Three AA cells in series power a walking toy from its belly. Design their housing. Datum: centre line x = 0, y rearward, z above the floor, in mm.
- Belly opening nominally 48 wide, y 20 to 96. A slot beyond each end, 28.3 wide, z 60.6 to 62.8, can hold the part. The body parts at x = 0, and its halves close on the part from both sides.
- Cells up to 14.5 × 50.5, plus cap at least 1.0 high. A reversed cell must make no contact.
- Contacts 0.38 thick with 0.4 dimples: 9 wide at x -14.8 front and 14.8 rear; 23.8 wide at x 7.4 front and -7.4 rear. Solder tags 3 wide leave upward.
- Each cell spring presses with 5 N.
- Slide switch 11 × 6 × 5, 3 travel, worked from below, ahead of the cells.
- Door underneath, 1.4 thick, with two 7 mm tabs at x ±16 and a captive 2.3 × 10 screw at y 91.3, whose retaining clip, 4 across and 0.4 thick, lies on top of the door.
- 100,000 yearly.

Reversed cells decide the end walls. Each contact slides into a 0.45 mm groove behind a 1 mm lip, so the lip's face stands 1.45 mm from the wall. The dimple reaches 0.38 + 0.4 = 0.78 mm. That leaves 0.67 mm, which a 1.0 mm plus cap bridges and a flat end cannot.

The cells lie 14.8 mm apart in a bay about 45 mm wide, with low ridges between them. A cross wall parts them from the switch room in front.

ABS is injection moulded with 1.2 mm walls. The cell bay opens downward and the switch room upward, so two mould halves form both. Inside corners are rounded 0.6 mm, but grooves and door seat stay sharp.

A lip 28 wide, 3 long and 1.9 mm thick at each end slides sideways into the belly's slots before the body is closed, so the box needs no screws of its own.

The model, in build123d:

```python
"""Battery box."""

import math
from build123d import *

LEFT, RIGHT = 1, -1
PILOT = 1.85
DRAFT = 1
PIN_DRAFT = 0.6
BLEND = 0.6
CELL_PITCH = 14.8
BAY_X, BAY_Y, BAY_Z, BAY_WALL, BAY_CORNER = 24, (20, 96), (46, 62.6), 1.2, 1.5
CELLS_Y, LIP, LIP_X, LIP_THICK = (30, 86.2), 3, 14, 1.9  # a lip at each end fills the slot between the belly's wall and a rib
DOOR_THICK, DOOR_TAB, DOOR_TAB_X, DOOR_TAB_LONG, DOOR_SCREW_Y = 1.4, 7, 16, 4, 91.3
DOOR_SCREW_LONG = 10
KEEPER_D = 4
KEEPER_RECESS = 0.6
CONTACT_WIDE = 9
CONTACT_TAG = 3
GROOVE, GROOVE_LIP, GROOVE_DEEP = 0.45, 1, 1.4  # both edges of each contact lie in a groove, whose lips only a cell's plus cap passes
SWITCH, SWITCH_KNOB, SWITCH_THROW = (11, 6, 5), 3, 3
SWITCH_Y = (BAY_Y[0] + CELLS_Y[0]) / 2
SIDES = (LEFT, RIGHT)
CUT = Mode.SUBTRACT


def block(x0, x1, y0, y1, z0, z1):
    return Solid.make_box(abs(x1 - x0), abs(y1 - y0), abs(z1 - z0), Plane((min(x0, x1), min(y0, y1), min(z0, z1))))


def bay_plan(grow=0):
    """The battery box's outline where it passes the belly."""
    with BuildSketch() as plan, Locations((0, sum(BAY_Y) / 2)):
        RectangleRounded(2 * (BAY_X + grow), BAY_Y[1] - BAY_Y[0] + 2 * grow, BAY_CORNER + grow)
    return plan.sketch


def draw(sketch, z0, z1, draft=0, mode=Mode.ADD):
    """Extrudes a sketch from z0 to z1; with draft it narrows toward z1."""
    faces = [Pos(0, 0, z0) * (f if f.normal_at().Z * (z1 - z0) > 0 else -f) for f in sketch.faces()]
    extrude(faces, abs(z1 - z0), taper=draft, mode=mode)


def boss(places, d, z0, z1, draft=DRAFT, mode=Mode.ADD):
    """Round posts of diameter d at z0; with draft they narrow toward z1."""
    long = abs(z1 - z0)
    for x, y in places:
        foot = Plane((x, y, z0), z_dir=(0, 0, z1 - z0))
        add(Solid.make_cone(d / 2, d / 2 - long * math.tan(math.radians(draft)), long, foot) if draft else Solid.make_cylinder(d / 2, long, foot), mode=mode)


def hole(places, d, z0, z1, draft=0):
    boss(places, d, z0, z1, draft, CUT)


def rib(x0, x1, y0, y1, z0, z1, draft=0.6, mode=Mode.ADD):
    """A block of the given size at z1, which widens toward its root at z0."""
    root = 2 * abs(z1 - z0) * math.tan(math.radians(draft))
    with BuildSketch() as foot:
        with Locations(((x0 + x1) / 2, (y0 + y1) / 2)):
            Rectangle(abs(x1 - x0) + root, abs(y1 - y0) + root)
    draw(foot.sketch, z0, z1, draft, mode)


def inside_corners(part):
    """The edges along which two faces meet in a sharp inside corner."""
    sides = {}
    for face in part.faces():
        for edge in face.edges():
            sides.setdefault(edge, []).append((edge, face))
    sharp = lambda a, b: a[1].normal_at(a[0] @ 0.5).cross(b[1].normal_at(a[0] @ 0.5)).dot(a[0] % 0.5) < -0.3
    return ShapeList(edge for edge, pair in sides.items() if len(pair) == 2 and sharp(*pair))


CEILING = BAY_Z[1] - BAY_WALL
DOOR_Z = BAY_Z[0] - DOOR_THICK
SWITCH_Z = DOOR_Z - 0.1
CONTACTS = [(-CELL_PITCH, 0, False), (CELL_PITCH / 2, 0, True), (-CELL_PITCH / 2, 1, True), (CELL_PITCH, 1, False)]


def switch_bay():
    """The room in front of the cells, open to the torso."""
    with BuildPart() as room:
        rib(BAY_WALL + 0.2 - BAY_X, BAY_X - BAY_WALL - 0.2, BAY_Y[0] + BAY_WALL + 0.2, CELLS_Y[0] - BAY_WALL - 0.2, BAY_Z[1], SWITCH_Z)
    return room.part


inner = BAY_X - BAY_WALL - 0.2
with BuildPart() as box:
    draw(bay_plan(0.05), BAY_Z[1], SWITCH_Z - BAY_WALL, PIN_DRAFT)
    add(block(-30, 30, CELLS_Y[0] - 0.15, 100, 0, BAY_Z[0]), mode=CUT)
    add(block(-LIP_X, LIP_X, BAY_Y[0] - LIP, BAY_Y[1] + LIP, BAY_Z[1] - LIP_THICK, BAY_Z[1]))
    add(switch_bay(), mode=CUT)
    rib(-inner, inner, CELLS_Y[0] + GROOVE + GROOVE_LIP, CELLS_Y[1] - GROOVE - GROOVE_LIP, BAY_Z[0], CEILING, mode=CUT)
    for side in SIDES:
        rib(side * 4.2, side * inner, CELLS_Y[1] + BAY_WALL + 0.2, BAY_Y[1] - BAY_WALL - 0.2, BAY_Z[0], CEILING, mode=CUT)
        rib(side * CELL_PITCH / 2 - 0.6, side * CELL_PITCH / 2 + 0.6, CELLS_Y[0] + 6, CELLS_Y[1] - 6, CEILING + 0.5, CEILING - 4.5)
    corners = inside_corners(box.part)
    fillet(corners - corners.filter_by_position(Axis.Z, 0, BAY_Z[0] + 0.1).filter_by_position(Axis.Y, CELLS_Y[0] - 0.5, CELLS_Y[0]), BLEND)  # but the door's seat
    for side in SIDES:
        rib(side * (SWITCH[0] / 2 + 0.1), side * (SWITCH[0] / 2 + 1.3), BAY_Y[0] + 1, CELLS_Y[0] - 1, SWITCH_Z - 0.5, SWITCH_Z + 4)
        x = side * DOOR_TAB_X
        rib(x - DOOR_TAB / 2 - 0.2, x + DOOR_TAB / 2 + 0.2, CELLS_Y[0] - BAY_WALL - 0.3, CELLS_Y[0] + 1, SWITCH_Z - BAY_WALL - 1, BAY_Z[0] + 0.05, mode=CUT)
        rib(x - DOOR_TAB / 2 - 0.1, x + DOOR_TAB / 2 + 0.1, CELLS_Y[0] - DOOR_TAB_LONG, CELLS_Y[0] - BAY_WALL, BAY_Z[0], SWITCH_Z, mode=CUT)  # the tab's seat
    for x, end, bridges in CONTACTS:
        half, y, way = (CONTACT_WIDE + bridges * CELL_PITCH) / 2, CELLS_Y[end], 1 - 2 * end
        rib(x - half - 0.1, x + half + 0.1, y, y + way * GROOVE, BAY_Z[0], CEILING, mode=CUT)
        rib(x - half + GROOVE_DEEP, x + half - GROOVE_DEEP, y, y + way * 3, BAY_Z[0], CEILING, mode=CUT)
        add(block(x - CONTACT_TAG / 2 - 0.1, x + CONTACT_TAG / 2 + 0.1, CELLS_Y[end], CELLS_Y[end] + (1 - 2 * end), CEILING - 1, BAY_Z[1]), mode=CUT)
    slot = (SWITCH_KNOB + SWITCH_THROW) / 2 + 0.4
    add(block(-slot, slot, SWITCH_Y - 1.9, SWITCH_Y + 1.9, 0, SWITCH_Z + 1), mode=CUT)
    hole([(0, DOOR_SCREW_Y)], KEEPER_D + 0.4, BAY_Z[0], BAY_Z[0] + KEEPER_RECESS)
    hole([(0, DOOR_SCREW_Y)], PILOT + 0.05, BAY_Z[0], DOOR_Z + DOOR_SCREW_LONG + 0.8, PIN_DRAFT)
    hole([(0, DOOR_SCREW_Y)], 5.2, BAY_Z[1], DOOR_Z + DOOR_SCREW_LONG + 2, 1)

result = box.part
```
